- Holds one half of an electrical connector in the root of a detachable drone wing, or in the body facing it. Four per aircraft, 600 a year.
- The two roots close face to face, so nothing but the plug's nose may stand proud of them.
- Datum: the root face, with depth measured inward, and the connector's centre.
- It sits in a plywood rib 1.5 mm thick whose outer side is the root face. The rib's opening is cut to suit, and the seat is bonded in from behind.
- Connector body: 40 × 11 mm, passing inward. Its flange is up to 62.8 × 14 mm and 1.5 mm thick, with two M3 screws 52 mm apart.
- One half must float 0.8 mm each way. With its bushes and screw heads it stands 3.75 mm off its seating.
- Screws go in from the root side, and come out for service.
- Load: the push and pull of mating.

Screw heads below the root face mean a recess, and 3.75 mm of hardware sets its depth at 4.2. The recess is 66 × 18 mm, so the flange can float 0.8 mm each way and still clear the walls. The opening for the body is 42.6 × 13.6 mm, which leaves 0.5 mm beyond the float on each side.

I print it in PA12 by sintering. Walls of 1.2 mm with a flange and bosses come out in one piece, and 600 a year don't justify a mould. The flange lies 1.5 mm in, against the back of the rib, and gives the epoxy a wide face. The recess floor is only 1.5 mm thick, too little to hold a thread, so two 8 mm bosses behind it take 4 mm long M3 inserts.

CAD program (build123d, mm):

```python
"""Connector seat. A recess in the root, so that either half of the connector is screwed on from outside."""

from build123d import *

PLY = 1.5
SEAT, SEAT_DEEP, SEAT_WALL = (66, 18), 4.2, 1.2  # the recess for each half of the root connector
PLUG = (40, 11, 12, 8)
PLUG_EARS = 52
FLOAT = 0.8
INSERT = (4, 4)
LOW = (Align.CENTER, Align.CENTER, Align.MIN)

(length, height), floor = SEAT, SEAT_DEEP + 1.5
with BuildPart() as seat:
    Box(length + 2 * SEAT_WALL, height + 2 * SEAT_WALL, floor, align=LOW)
    with Locations((0, 0, PLY)):
        Box(length + 10, height + 10, SEAT_WALL, align=LOW)
    with Locations((0, 0, SEAT_DEEP)), GridLocations(PLUG_EARS, 1, 2, 1):
        Cylinder(INSERT[0], INSERT[1] + 1, align=LOW)
        Hole(INSERT[0] / 2)
    Box(length, height, SEAT_DEEP, align=LOW, mode=Mode.SUBTRACT)
    Box(PLUG[0] + 2 * FLOAT + 1, PLUG[1] + 2 * FLOAT + 1, 2 * floor, align=LOW, mode=Mode.SUBTRACT)

result = seat.part
```
